- Job: stop a strapped-on 250 g battery from sliding on the deck of a racing quadcopter. At full power up to 25 N presses on it.
- Datum: on the deck, over the middle of the board stack; X right, Y toward the tail.
- The deck is a flat plate 29 mm wide, with weight-saving openings along its middle. The strap goes round its edges, so an overhang of up to 1 mm a side does no harm.
- Screw heads 6 mm across lie at (±12.6, ±37.6). They must come out with the pad in place.
- A cable tie is threaded through a hexagonal opening centred on (0, 42.6), 6.6 mm wide and 9.6 long.
- It gets wet, and must stay on when the battery is pulled off.
- 1,200 a year.

Grip and water call for rubber. EPDM sheet, 1.5 mm thick with a self-adhesive back, needs only one stroke of a die, and the adhesive holds it without taking room from the battery.

The pad is about 88 mm long, to support the battery along its length. It is 29.8 mm wide, 0.4 mm over the deck on each side.

Its front edge stops near Y −29, behind the front screws. At the rear pair it narrows to a waist beside the 6 mm heads, so that the deck can be unscrewed without peeling the pad. The waist keeps 3.5 mm from each screw's axis, for a gap of 0.5 mm. A waist that passes 3.01 mm from the axes clears the heads by only 0.01 mm, far less than the error of a die-cut sheet laid by hand, and a screw on its way out can catch the rubber and lift it. The waist's slanting edge runs parallel to the nearest window's, with 1.6 mm of rubber between them.

The hexagonal window at Y 42.6 matches the deck's, and leaves the way free for the cable tie. Further windows lie over the deck's other openings. All corners have a 0.8 mm radius.

The model, in CadQuery:

```python
"""Battery pad."""

from math import radians, tan
import cadquery as cq

PAD_T = 1.5
CENTRE_HEXAGON = (0, 0, 12, 14.2)
DECK_HEXAGON = (0, 42.6, 6.6, 9.6)
PAD_HALF = 14.9
PAD_R = 0.8
PAD_EDGE = [  # the waist keeps 3.5 from the rear screws' axes, at (12.6, 37.6)
    (0, -29.2), (5.7, -25.9), (7.3, -26.8), (PAD_HALF, -22.4), (PAD_HALF, 24), (10.7, 25.8), (10, 28.4), (10.6, 30.8),
    (8.6, 39.3), (11.6, 41.1), (PAD_HALF, 41.1), (PAD_HALF, 52.5), (4.7, 59.2), (0, 57)]
PAD_WIDE_WINDOW = [(0, 11.9), (4.6, 9.4), (9.6, 12.3), (9.6, 22), (7.7, 23.1), (5.5, 22), (0, 25.3)]
PAD_WAIST_WINDOW = [(0, 28.4), (5.4, 25.2), (7, 26.2), (7, 27.6), (4.8, 28.9), (4.8, 35.3), (3.3, 36.1), (0, 33.9)]
PAD_TAIL_WINDOW = [
    (6.2, 42.8), (8.8, 41.3), (11.3, 42.8), (11.3, 47.5), (6.7, 50.3), (6.7, 53.9), (4.2, 55.4), (1.6, 53.9),
    (1.6, 51), (5, 48.7), (6.2, 46.3)]


def whole(half):
    """All corners of a symmetric outline, from those of its right half."""
    return half + [(-x, y) for x, y in reversed(half) if x]


def hexagon(x, y, flats, length):
    """Corners of a hexagon that points along Y and is stretched to its length."""
    side = length / 2 - flats / 2 * tan(radians(30))
    return [(x + u, y + v) for u, v in whole([(0, -length / 2), (flats / 2, -side), (flats / 2, side), (0, length / 2)])]


def pair(corners):
    """An outline on the right and its mirror image."""
    return [corners, [(-x, y) for x, y in corners]]


def fore_and_aft(corners):
    """An outline behind the stack and its mirror image ahead of it."""
    return [corners, [(x, -y) for x, y in corners]]


def pad_windows():
    return [
        *fore_and_aft(whole(PAD_WIDE_WINDOW)), whole(PAD_WAIST_WINDOW), *pair(PAD_TAIL_WINDOW),
        hexagon(*CENTRE_HEXAGON), hexagon(*DECK_HEXAGON)]


profile = cq.Workplane("XY")
for corners in [whole(PAD_EDGE), *pad_windows()]:
    profile = profile.polyline(corners).close()

result = profile.extrude(PAD_T).edges("|Z").fillet(PAD_R)
```
